We need the hollow middle of a soft sealing roller for a hull-climbing robot. Foam is wrapped round it and glued on; the wrap's bore is 95 mm and its length 120.8 mm. A disc sits in each end, 90.9 mm in diameter and 3 mm thick at its rim, with its outer face flush with the core's end. Its inner edge has a chamfer of 0.4 mm. The discs are glued in and run on the axle's sleeve, so the core itself touches no shaft.

The hull presses the foam in by about 7 mm, which puts some 100 N on the roller as it turns slowly. It works outdoors in salt water and rain. Weight counts, because the robot hangs on a wall. We make 48 a year.

Glue on both sides, little load and salt water point to plastic, and ABS bonds well. I turn and bore it from tube, since 48 a year don't pay for a mould.

The outside is 95 mm for the foam and the length 120.8 mm. The bore is 89 mm, which leaves a wall of 3 mm. Even if 100 N pinched the bare tube along two lines, the wall would see 0.318 × 0.83 N/mm × 46 mm / (3²/6) = 8 MPa. In truth 50 mm of foam spreads the load, and the discs keep the ends round.

Each end has a seat of 91 mm, 3 mm deep. That gives the disc 0.1 mm for glue. The shoulder behind it sets it flush and square: of its 1 mm the disc's chamfer takes 0.4 mm and the glue gap 0.05 mm, so 0.55 mm bears. A bore of 90 mm would save some 17 g, but only 0.05 mm would bear, and the scatter of turning can use that up. Both ends are alike, so the core can't be fitted the wrong way round.

CAD program (FreeCAD, mm):

```python
"""Roller core."""

import FreeCAD as App
import Part
from FreeCAD import Vector

ROLLER_R = 100
SKIN_T = 2.5
WRAP_T = 25
CORE_R = ROLLER_R - SKIN_T - 2 * WRAP_T
TRACK_X = 122
FILM_T = 0.5
FILM_GAP = 0.1
ROLLER_X = FILM_GAP + FILM_T
ROLLER_W = TRACK_X - 2 * ROLLER_X
CORE_BORE, CORE_SEAT, DISC_T = 89, 91, 3


def half_section(*points):
    """The (r, z) outline of a turned piece."""
    corners = [Vector(x, 0, z) for x, z in points]
    return Part.Face(Part.makePolygon(corners + corners[:1]))


def turned(*points):
    return half_section(*points).revolve(Vector(0, 0, 0), Vector(0, 0, 1), 360)


r, seat, w = CORE_BORE / 2, CORE_SEAT / 2, ROLLER_W

result = turned((seat, 0), (CORE_R, 0), (CORE_R, w), (seat, w), (seat, w - DISC_T), (r, w - DISC_T), (r, DISC_T), (seat, DISC_T))
Part.show(result)
```
